This is the lower of two frame plates, 47 mm apart, in a four-rotor drone. Datum: aircraft centre, nose at −y, mm.

On top:
- arm saddles, M3, at 98 and 126 along each diagonal, 25 to either side
- battery walls, M3, at (±54; −38, 0, 38) and (±36; −104, 120)
- a 2.55 kg battery, 84 wide, under two 20 mm straps at y ±28

Underneath:
- circuit board standoffs, M3, at (±39; 6, 78)
- damper necks, 5.5, for 1.5 sheet, at (±28; −62, −12)
- M4 posts at (±55; ±94.5, ±121.5) and (±72; ±14)

Grommets for 1.5 sheet: 18 holes at 82 on each diagonal and at (0, 131); 14 holes at (±100, −12).

Each arm lifts 48 N at radius 550. The hull leaves x ±125, y −140 to 152, and 145 along the diagonals. Damp air; keep it light. 200 a year.

Everything here fastens to two flat faces, so the plate is laser cut from 6061-T6 sheet and anodised against the damp. Dampers and grommets want 1.5 mm, and 1.52 mm sheet suits both.

Each arm's moment arrives as opposite forces at its two saddles, 28 mm apart. The outer one sees 48 × 452 / 28 = 775 N, shared with the upper plate. The outline therefore reaches 131 mm along each diagonal, past the outer saddle, and no window is cut under the saddles. Seven windows with 5 mm corners take weight out elsewhere.

M3 screws get 3.4 mm holes and M4 screws 4.5 mm. The board's standoffs are clinched into 4.2 mm holes, which saves nuts under the battery. The strap slots are 23 × 2.2 mm and lie at the battery's sides, so the straps pull straight down.

The model, in CadQuery:

```python
"""Lower plate."""

import math
import cadquery as cq

CLEAR = {3: 3.4, 4: 4.5}  # clearance holes
ARMS = [("front left", 315, 49, -1), ("rear left", 45, 51, 1), ("rear right", 135, 63, -1), ("front right", 225, 137, 1)]
PLATE_T = 1.52
ROOT_D = 41.275
ROOT_CLAMP = dict(bore=ROOT_D, high=23.5, half=28.5, bolts=25)
ROOT_CLAMPS_AT = (98, 126)
LOBE_END, LOBE_HALF = 131, 30
PLATE_NOSE, PLATE_TAIL, PLATE_END_HALF = -128, 147, 60
PLATE_CORNER = 5
CLINCH_HOLE = 4.2
RAIL_X, RAIL_POSTS_Y = 72, 14
PAYLOAD_POSTS = [(x, y) for x in (RAIL_X, -RAIL_X) for y in (-RAIL_POSTS_Y, RAIL_POSTS_Y)]
ARM_GROMMET_R = 82
SIDE_GROMMETS = [(100, -12), (-100, -12)]
GROMMETS = {6: (4, 9), 14: (10, 18), 18: (14, 21)}
COAX_GROMMET, LEAD_GROMMET, POWER_GROMMET = GROMMETS  # each passes the plug or lug of its lead
LOWER_WINDOWS = [(0, -36, 34, 44), (0, 50, 56, 72), (0, -88, 44, 40), (97, 18, 20, 30), (78, 0, 12, 14)]  # x, y, width, length; mirrored
ARCH_D = 19.05
ARCH_Y = 108
ARCH_CLAMP = dict(bore=ARCH_D, high=13, half=17.5, bolts=13.5)
SADDLE_X = 51
SADDLE_ROWS = 4
GEAR_POSTS = [(x, y + side * ARCH_CLAMP["bolts"]) for y in (-ARCH_Y, ARCH_Y) for x in (SADDLE_X + SADDLE_ROWS, -SADDLE_X - SADDLE_ROWS) for side in (-1, 1)]
BATTERY = (84, 200, 80)
BATTERY_Y = 8
PAD_T = 2
WELL_PLAY = 1
WELL = [size + 2 * (WELL_PLAY + PAD_T) for size in BATTERY[:2]]
WALL_SCREW = 9
SIDE_WALL = dict(long=WELL[1] - 1, flanges=[(-BATTERY_Y, 90)], screws=[y - BATTERY_Y for y in (-38, 0, 38)], holes=5)  # a flange: its middle and its length
END_WALL = dict(long=WELL[0], flanges=[(-36, 16), (36, 16)], screws=[-36, 36], holes=2)
STRAPS_Y, STRAP_W, STRAP_T, STRAP_SLOT = (-28, 28), 20, 1, 2.2
MAIN_Y = 131
BOARD_Y = 42
BOARD_HOLES = [(x, y) for x in (39, -39) for y in (-36, 36)]
FC_Y = -37
FC_DAMPERS = [(x, y) for x in (28, -28) for y in (-25, 25)]
FC_DAMPER = dict(d=16, high=14.5, wall=0.6, bore=3.5, neck=5.5, head=8.5, lip=1.5, sheet=PLATE_T)


def polar(radius, angle):
    return radius * math.cos(math.radians(angle)), radius * math.sin(math.radians(angle))


def turned(x, y, angle):
    c, s = polar(1, angle)
    return x * c - y * s, x * s + y * c


def both_sides(rows):
    return [(side * row[0], *row[1:]) for row in rows for side in ((1, -1) if row[0] else (1,))]


ROOT_BOLTS = [turned(r, side * ROOT_CLAMP["bolts"], arm[1]) for arm in ARMS for r in ROOT_CLAMPS_AT for side in (-1, 1)]
BOARD_STANDOFFS = [(x, BOARD_Y + y) for x, y in BOARD_HOLES]
FC_BALLS = [(x, FC_Y + y) for x, y in FC_DAMPERS]
SIDE_BOLTS = [(side * (WELL[0] / 2 + WALL_SCREW), BATTERY_Y + y) for side in (1, -1) for y in SIDE_WALL["screws"]]
END_BOLTS = [(x, BATTERY_Y + end * (WELL[1] / 2 + WALL_SCREW)) for end in (-1, 1) for x in END_WALL["screws"]]
WALL_BOLTS = SIDE_BOLTS + END_BOLTS
ARM_GROMMETS = [polar(ARM_GROMMET_R, arm[1]) for arm in ARMS]


def plate_outline(nose):
    """An octagon that reaches under the outer clamps, drawn out at the tail and at the nose."""
    side, end = turned(LOBE_END, -LOBE_HALF, 45), turned(LOBE_END, LOBE_HALF, 45)
    half = [(PLATE_END_HALF, nose), (end[0], -end[1]), (side[0], -side[1]), side, end, (PLATE_END_HALF - 12, PLATE_TAIL)]
    points = half + [(-x, y) for x, y in reversed(half)]
    return cq.Workplane("XY").polyline(points).close().extrude(PLATE_T).edges("|Z").fillet(PLATE_CORNER)


def windows(rows):
    cut = cq.Workplane("XY")
    for x, y, wide, long in both_sides(rows):
        cut = cut.moveTo(x, y).rect(wide, long).extrude(PLATE_T)
    return cut.edges("|Z").fillet(PLATE_CORNER)


plate = plate_outline(PLATE_NOSE).cut(windows(LOWER_WINDOWS))
for d, places in ((CLEAR[3], ROOT_BOLTS + WALL_BOLTS), (CLINCH_HOLE, BOARD_STANDOFFS), (FC_DAMPER["neck"], FC_BALLS), (CLEAR[4], GEAR_POSTS + PAYLOAD_POSTS),
                  (POWER_GROMMET, ARM_GROMMETS + [(0, MAIN_Y)]), (LEAD_GROMMET, SIDE_GROMMETS)):
    plate = plate.pushPoints(places).circle(d / 2).cutThruAll()
plate = (
    plate.pushPoints(both_sides([((BATTERY[0] + STRAP_T) / 2, y) for y in STRAPS_Y]))
    .slot2D(STRAP_W + 3, STRAP_SLOT, 90)
    .cutThruAll()
)

result = plate
```
